Design a fixed-pitch blade for a three-blade lifting rotor that turns anticlockwise seen from above. Measure radii from the rotor's axis.

The hub is split and clamps round the blade's root. Its socket has a 62 mm bore from radius 41 to 100, then a 44 mm bore out to 135. The inside corners have a 3 mm radius. The clamp acts from 106 to 135 and holds whatever pitch is set. The hub can take 20 kN of outward pull a blade.

Each blade should lift 310 N in steady hover at about 2,250 rpm, and 400 N at 2,540 rpm, for no more than 28 N m of drag torque. Keep the tip within a radius of 1,000 mm. Rain and dust are normal.

The yearly need is 72, and there is no budget for moulds.

Without moulds, carbon is out. Laminated ash can be routed straight from a blank and painted.

The root must hold without a bolt, since a hole could start a split. The blade ends in a 61.8 mm butt, 58 mm long, behind a 44 mm neck. At the hub's 20 kN limit the wood sees 20 kN / (π × 44 × 58 mm) = 2.5 MPa of shear along the grain, and about 13.5 MPa on the shoulder. The butt is 0.2 mm under its bore, so that the clamp grips the neck.

In ash of 670 kg/m³, and with the nose tape described below, the blade's mass times the radius of its centre of mass is about 0.28 kg m. At 2,540 rpm it pulls 0.28 kg m × (266 rad/s)² = 19.8 kN. That leaves the hub no reserve for heavier wood or for paint, of which a 0.1 mm coat adds nearly 0.01 kg m. The blanks must therefore be weighed before routing, and only ash of up to 640 kg/m³ used, which saves just over 0.01 kg m. Each finished blade must still be weighed and balanced, and scrapped if it is over 0.28 kg m.

The tip is at 950 mm, where it moves at 253 m/s at 2,540 rpm. From radius 215 to the tip, the chord falls from 126 to 42 mm, the thickness from 32 to 5.5 mm and the pitch from 19° to 4°. The sections' centres of mass lie within 2 mm of the pitch axis, which helps against flutter. The trailing edge stays 1.5 mm thick, because thinner wood chips.

Rain and dust at up to 253 m/s would soon wear paint alone through to the wood, which would then take up water and unbalance the rotor. So polyurethane erosion tape, 0.3 mm thick and 30 mm wide, is wrapped round the painted nose from radius 450 mm to the tip, before the blade is weighed. When it wears, it is renewed on all three blades of the rotor, which is then balanced again.

Lift, torque, twist and freedom from flutter need a whirl stand. The blade should not flutter below 3,300 rpm, but there it pulls 0.28 kg m × (346 rad/s)² = 33.5 kN, which the hub cannot take. Any run above 2,540 rpm needs a test hub made for that pull, and its blades must not fly afterwards.

CAD program (build123d, mm):

```python
"""Anticlockwise blade. Over the paint, polyurethane erosion tape 0.3 x 30 wraps its nose from radius 450 to the tip."""

import math
from functools import cache
from build123d import *

ROTOR_R = 950
BUTT_START, BUTT_END, BUTT_D, NECK_END, NECK_D, ROOT_FILLET = 42, 100, 62, 150, 44, 3  # a blade pulls 20 kN at 2,540 rpm: 2.5 MPa of shear in its butt, 13.5 on its shoulder
BUTT_PLAY = 0.2  # off the butt's diameter, so that the clamp bears on the neck
BLADE_ROWS = ((215, 126, 32, 19), (300, 121, 28, 15), (450, 103, 22, 10.5), (620, 82, 15.5, 7), (800, 60, 10, 5), (ROTOR_R, 42, 5.5, 4))  # radius, chord, thickness, pitch angle
BLADE_CAMBER, BLADE_AXIS = 0.015, 0.39  # shares of the chord; the sections' centres of mass lie within 2 mm of the axis
BLADE_TAIL = 1.5  # a trailing edge that wood can keep
X = Vector(1, 0, 0)


def sin(angle):
    return math.sin(math.radians(angle))


def cos(angle):
    return math.cos(math.radians(angle))


def blade_section(radius, chord, thickness, angle):
    """Thickest at a quarter of its chord, with its nose toward +y."""
    def point(share, side):
        half = 1.54 * thickness * math.sqrt(share) * (1 - share) ** 1.5 + BLADE_TAIL / 2 * share
        ahead, up = (BLADE_AXIS - share) * chord, BLADE_CAMBER * chord * (4 * share * (1 - share) - 0.8) + side * half
        return Vector(radius, ahead * cos(angle) - up * sin(angle), ahead * sin(angle) + up * cos(angle))

    shares = (0.03, 0.07, 0.15, 0.3, 0.5, 0.75, 1)
    return section_of([point(share, 1) for share in shares], [point(share, -1) for share in shares], point(0, 0))


def section_of(back, face, nose):
    marks = [k / (len(back) - 1) for k in range(len(back))]
    return Face(Wire([Edge.make_spline(back, parameters=marks), Edge.make_line(back[-1], face[-1]), Edge.make_spline(face, parameters=marks), Edge.make_spline([face[0], nose, back[0]], parameters=[0, 0.5, 1])]))


def neck_section():
    point = lambda angle: X * NECK_END + Vector(0, cos(angle + BLADE_ROWS[0][3]), sin(angle + BLADE_ROWS[0][3])) * NECK_D / 2
    stops = (25, 176, 184, 335, 385)
    return Face(Wire([Edge.make_three_point_arc(point(a), point((a + b) / 2), point(b)) for a, b in zip(stops, stops[1:])]))


def blade_root(start, play=0):
    """Half the outline of a blade's butt, shoulder and neck, or of their socket."""
    with BuildSketch() as root:
        Polygon((start, 0), (NECK_END, 0), (NECK_END, NECK_D / 2), (BUTT_END, NECK_D / 2), (BUTT_END, (BUTT_D - play) / 2), (start, (BUTT_D - play) / 2), align=None)
        fillet([corner for corner in root.vertices() if corner.Y > 1 and corner.X < NECK_END - 1], ROOT_FILLET)
    return root.sketch


@cache
def make_anticlockwise_blade():
    """Its tip should twist less than half a degree under load, and it should not flutter below 3,300 rpm; a whirl stand must show both, with a stronger test hub above 2,540 rpm."""
    with BuildPart() as blade:
        loft([blade_section(*row) for row in BLADE_ROWS])
        loft([neck_section(), blade_section(*BLADE_ROWS[0])], ruled=True)
        revolve(blade_root(BUTT_START, BUTT_PLAY), axis=Axis.X)
    return blade.part


result = make_anticlockwise_blade()
```
